- Carries the rubber buffer that ends a slide's travel.
- It stands on a flat aluminium seat, 8 mm thick, which can be tapped. Heights are from this seat.
- The slide strikes with a face that spans 28 to 36 mm in height on the X carriage, and 30 to 40 mm on the two tables. A table's guide blocks end 1.5 mm behind that face, in plastic caps up to 29 mm high that must not take a blow.
- Buffer: 16 mm across, 8 long, M4 stud 6 long.
- Room: 17 mm either side of the buffer's axis; a cover lies at 41 mm. A screwdriver reaches it only from above, before the cover goes on.
- Load: the motor can push 120 N. A runaway brings 12.2 kg at 500 mm/s.
- Six on each machine, 1,800 a year.

I put the buffer's axis at 32 mm, the middle of the X carriage's striking face; a table's face meets the buffer only from 30 mm up. The 16 mm buffer then ends at 40, which is also the block's height and leaves 1 mm under the cover.

A runaway carries ½ x 12.2 x 0.5² = 1.5 J. If the rubber gives 4 mm, the force peaks near 760 N, or about 1.0 kN with the motor still pushing. On a table it acts about 34 mm up, which makes 34 N m. The screws stand 6 mm from the edge over which the block tips, so two M4 share 5.7 kN, a little over half of what property class 8.8 bears. A real impact is still to be tested.

On the tables the buffer also faces the guide blocks' end caps. With slides that end only 1.5 mm ahead of them, the caps meet its lower edge once the rubber has given 1.5 mm, and press 2.5 mm into it at 4 mm. Raised clear of the caps, the buffer would end at 45 mm, 4 mm past the cover. So I've asked the designer of the tables' slides to make them 5 mm longer at each end, and the designer of their beds to put the stops' tapped holes 5 mm farther out, which keeps the travel. The caps then stay 2.5 mm clear, and the block itself keeps its shape. Both changes must be in before the stops are made: until then, a runaway table still drives its caps into the rubber.

The block is 12 x 28 x 40 mm, milled from 6061 plate. Its two screws stand 8 mm either side of the middle, which leaves 2 mm between their head bores and the buffer's thread. The bores go 26 deep, so M4 x 20 screws reach 6 mm into the seat.

CAD program (FreeCAD, mm):

```python
"""Stop block."""

import FreeCAD as App
import Part
from FreeCAD import Vector

UP = Vector(0, 0, 1)
RIGHT = Vector(1, 0, 0)
CLEAR = {2.5: 2.9, 3: 3.4, 4: 4.5, 5: 5.5, 6: 6.6, 8: 9}
HEAD_BORE = {3: 6.5, 4: 8, 5: 9.5, 6: 11, 8: 14}
STOP_T = 12
STOP_W = 28
STOP_H = 40
STOP_SCREWS = 8
STOP_SINK = 26
BUFFER_Z = 32


def both(half, about=0):
    return (about - half, about + half)


def drill(shape, places, d, depth, way=UP):
    return shape.cut([Part.makeCylinder(d / 2, depth, p, way * -1) for p in places])


tap = drill  # threads are drawn plain, at their major diameter


def counterbore(shape, places, screw, depth, sink):
    shape = drill(shape, places, CLEAR[screw], depth)
    return drill(shape, places, HEAD_BORE[screw], sink)


stop = Part.makeBox(STOP_T, STOP_W, STOP_H, Vector(-STOP_T / 2, -STOP_W / 2, 0))
stop = counterbore(stop, [Vector(0, y, STOP_H) for y in both(STOP_SCREWS)], 4, STOP_H, STOP_SINK)
stop = tap(stop, [Vector(STOP_T / 2, 0, BUFFER_Z)], 4, STOP_T, RIGHT)

result = stop
Part.show(result)
```
